Design the bone of a robot fingertip, which swings from -15° to 107° in the fork of the link before it. From the joint axis (z along the finger, y to its back), the fork's gap is 8.5 mm, its cheeks have a radius of 8.3 mm, and it holds two 4 x 8 x 3 bearings whose inner faces are 8.6 mm apart. Two 0.4 mm lines arrive 1.5 mm to the left of the middle, one on the palm side and one on the back; each pulls with 63 N continuously and with up to 216 N when its servo stalls, and must give at least 0.37 N·m continuously. Both end in knots in this piece. A soft skin, up to 18 mm wide and reaching 45 mm from the axis, is pulled over it from the tip, must not slip off, and should bend toward the palm like a relaxed human fingertip. 150 a year, indoors.

The line must pull at 0.37 / 63 = 5.9 mm or more. A groove of 5.8 mm radius puts its centre at 6.0 mm and gives 0.38 N·m, inside a tongue of 7.2 mm radius and 7.8 mm width. From each end of the groove a 1.2 mm hole leads to a shared pocket, where both knots lie.

It is printed in PLA, which makes the bent shape, the groove and the pocket without a mould. The two bearing stubs stand across the layers and could snap there, so a 2 mm steel pin runs through both, in a reamed hole. At a stall's 216 N, with the load on the fingertip, the stub nearer the lines takes about 155 N, 1.9 mm from its root. The pin alone would then bend at about 370 MPa, which a hardened dowel pin bears.

Beyond the joint the bone is 11.4 mm wide and leans about 30° toward the palm, in place of a last joint. It is cut back to 8.8 mm round the axis, which clears the fork's cheeks by 0.5 mm. A nail of 10 x 9.5 mm stands up from the back and locks the skin.

The part in CadQuery (millimetres):

```python
"""Finger distal link."""

import math
import cadquery as cq

BEARING_BORE = 4
BEARING_W = 3
FINGER_W, TONGUE_W = 18, 7.8
SHOULDER_W = 0.4
SHOULDER_D = 5
PRESS = 0.04
LEAD_IN = 0.3
SWING_PLAY = 0.5
TENDON_D, TENDON_HOLE, KNOT_D = 0.4, 1.2, 2.8  # braided line; the hole that stops its knot, and the knot's pocket
GROOVE_W = 1.4
TIP_GROOVE_X = -1.5
TIP_GROOVE_R = 5.8
PIN_D = 2
PIN_GRIP = 0.01  # the pins' holes are reamed
PIN_HOLE = PIN_D - PIN_GRIP
KNOT_AT = (1.4, 13)
TIP_ANCHOR = (2.2, 7)
TIP_TONGUE_R, TIP_CORE_W, TIP_CORE_R = 7.2, 11.4, 1.6
tip_cheek = 8.3
tip_core = [(-4, 5), (5.6, 5), (5.6, 22, 12), (-6.4, 42, 1.9), (-12, 38.4, 1.9), (-5.4, 23, 8)]
nail = (-3, 40.2, 31, 10, 9.5)  # y, z, lean, width, length
NAIL_T, NAIL_CROWN_R, NAIL_BLUNT = 3.4, 12, 0.6
FAR = 150


def bore(mouth, end, d):
    """A slanting hole's tool, which starts a little before its mouth."""
    mouth, end = cq.Vector(*mouth), cq.Vector(*end)
    start = mouth + (mouth - end).normalized() * d
    return cq.Workplane(obj=cq.Solid.makeCylinder(d / 2, (end - start).Length, start, end - start))


# The bone of a fingertip with its nail
y, z, lean, width, length = nail
plate = (
    cq.Workplane("XZ", origin=(0, 1, 0))
    .rect(width, length)
    .extrude(NAIL_T + 1)
    .edges("|Y")
    .fillet(length * 0.4)
    .intersect(
        cq.Workplane("XY")
        .center(0, 0.5 - NAIL_CROWN_R)
        .circle(NAIL_CROWN_R)
        .extrude(FAR / 2, both=True)
    )
    .rotate((0, 0, 0), (1, 0, 0), lean)
    .translate((0, y, z))
)

part = (
    cq.Workplane("YZ", origin=(-TIP_CORE_W / 2, 0, 0))
    .polyline([c[:2] for c in tip_core])
    .close()
    .extrude(TIP_CORE_W)
)
for u, v, radius in tip_core[2:]:
    part = part.edges("|X").edges(cq.selectors.NearestToPointSelector((0, u, v))).fillet(radius)
part = part.faces("|X").edges("not <Z").fillet(TIP_CORE_R)

foot, top = TIP_CORE_W / 2 + 2, width / 2 - 0.8
part = part.intersect(
    cq.Workplane("XZ")
    .polyline([(foot, 0), (top, z + 2), (-top, z + 2), (-foot, 0)])
    .close()
    .extrude(FAR / 2, both=True)
).union(plate)
blunt = part.val().BoundingBox().zmax - NAIL_BLUNT
part = part.cut(cq.Workplane("XY", origin=(0, 0, blunt)).rect(FAR, FAR).extrude(FAR))
part = part.cut(cq.Workplane("YZ").circle(tip_cheek + SWING_PLAY).extrude(FAR / 2, both=True))

# Tongue
palm, back = tip_core[0][0] + 0.1, tip_core[1][0] - 0.4
tongue = (
    cq.Workplane("YZ", origin=(-TONGUE_W / 2, 0, 0))
    .circle(TIP_TONGUE_R)
    .extrude(TONGUE_W)
    .moveTo((palm + back) / 2, (tip_cheek + 1) / 2)
    .rect(back - palm, tip_cheek + 1)
    .extrude(TONGUE_W)
)
part = part.union(tongue)

# The two bearings' stubs, each with its shoulder
r = (BEARING_BORE + PRESS) / 2
shoulder = TONGUE_W / 2 + SHOULDER_W
stub = (
    cq.Workplane("XY")
    .polyline([
        (TONGUE_W / 2, 0),
        (TONGUE_W / 2, SHOULDER_D / 2),
        (shoulder, SHOULDER_D / 2),
        (shoulder, r),
        (shoulder + BEARING_W - LEAD_IN, r),
        (shoulder + BEARING_W, r - LEAD_IN),
        (shoulder + BEARING_W, 0),
    ])
    .close()
    .revolve(360, (0, 0), (1, 0))
)
part = part.union(stub).union(stub.mirror("YZ"))

# A groove round the tongue. From each of its ends a narrow hole leads to the pocket for the cord's two knots.
y, z = TIP_ANCHOR
leaves = math.atan2(z, y) - math.acos(TIP_GROOVE_R / math.hypot(y, z))
leave_y, leave_z = TIP_GROOVE_R * math.cos(leaves), TIP_GROOVE_R * math.sin(leaves)
groove_plane = cq.Workplane("YZ", origin=(TIP_GROOVE_X - GROOVE_W / 2, 0, 0))
groove = (
    groove_plane
    .center(0, z / 2 - TIP_TONGUE_R)
    .rect(4 * TIP_TONGUE_R, z + 2 * TIP_TONGUE_R)
    .extrude(GROOVE_W)
    .cut(groove_plane.circle(TIP_GROOVE_R).extrude(GROOVE_W))
    .cut(
        groove_plane
        .polyline([(leave_y, leave_z), (y - TENDON_D, z), (TENDON_D - y, z), (-leave_y, leave_z)])
        .close()
        .extrude(GROOVE_W)
    )
)
part = part.cut(groove)
for side in (-1, 1):
    part = part.cut(
        bore((TIP_GROOVE_X, side * y, z), (TIP_GROOVE_X, side * KNOT_AT[0], KNOT_AT[1]), TENDON_HOLE)
    )
part = part.cut(
    cq.Workplane("XZ")
    .center(TIP_GROOVE_X, KNOT_AT[1])
    .circle(KNOT_D / 2)
    .extrude(FAR / 2, both=True)
)

# The stubs stand across the layers; a steel pin runs through both
part = part.cut(cq.Workplane("YZ").circle(PIN_HOLE / 2).extrude(FINGER_W / 2, both=True))

result = part
```
